- Shelf at each end of a linear slide, on which the cover is screwed down. The slide has two, so 600 a year.
- Datum (mm): centreline x 0, y inward from the end plate's outer face. The shelf's top is level with the plate's top edge.
- End plate: 3 thick, with two top notches 14 wide and 3 deep at x ±11.5.
- Two uprights, 3 thick at x ±26, come up to the shelf's top from y 14 to 21. Each has a shoulder 3 below the top.
- Cover: M5 screws at x ±11.5, y 12.5.
- A 2.5 mm hex key must reach a coupling screw below, through x 0, y 12.5, tilted about 17°.
- An inductive sensor starts at y 28; keep steel short of it.
- Load: screw clamping, knocks.

The shelf must hold M5 threads and weld to steel neighbours, so it is 3 mm S235, laser-cut. Three millimetres gives nearly four turns of M5, enough for a cover, and fits the shoulders below.

Two 13 wide tabs drop into the end plate's notches with 0.5 each side. The inner corners are notched 7.1 long to take the uprights. The body is 55 wide and ends at y 21, 7 short of the sensor.

A 9 mm hole in the middle leaves room for the tilted key.

The two M5 holes are tapped after welding, so weld pull does not move them. Both ends of the slide use the same shelf, key hole included, which keeps it to one drawing.

The part in FreeCAD (millimetres):

```python
"""Ledge. Y runs inward from the end plate's outer face."""

import FreeCAD as App
import Part
from FreeCAD import Vector

PLATE_T = 3
SLOT_X = 26
LEDGE_TAB_W = 13
TAB_PLAY = 0.2
LEDGE_L, RISER_L = 18, 7
KEY_HOLE_D = 9  # over the coupling's clamp screw; the unscrewed cover slides off it
COVER_SCREW_SPAN, COVER_SCREW_Y = 23, 12.5

ledge_w = 2 * SLOT_X + PLATE_T
slot_w = PLATE_T + TAB_PLAY
slot_l = 2 * RISER_L + TAB_PLAY

ledge = Part.makeBox(ledge_w, LEDGE_L, PLATE_T, Vector(-ledge_w / 2, PLATE_T, 0))
tabs = [
    Part.makeBox(LEDGE_TAB_W, PLATE_T, PLATE_T, Vector(x - LEDGE_TAB_W / 2, 0, 0))
    for x in (-COVER_SCREW_SPAN / 2, COVER_SCREW_SPAN / 2)
]
ledge = ledge.multiFuse(tabs).removeSplitter()

cuts = [
    Part.makeBox(slot_w, slot_l, PLATE_T + 2,
                 Vector(x - slot_w / 2, PLATE_T + LEDGE_L - slot_l / 2, -1))
    for x in (-SLOT_X, SLOT_X)
]
cuts.append(Part.makeCylinder(KEY_HOLE_D / 2, PLATE_T + 2, Vector(0, COVER_SCREW_Y, -1)))
for x in (-COVER_SCREW_SPAN / 2, COVER_SCREW_SPAN / 2):
    cuts.append(Part.makeCylinder(5 / 2, PLATE_T + 2, Vector(x, COVER_SCREW_Y, -1)))

result = ledge.cut(cuts)
Part.show(result)
```
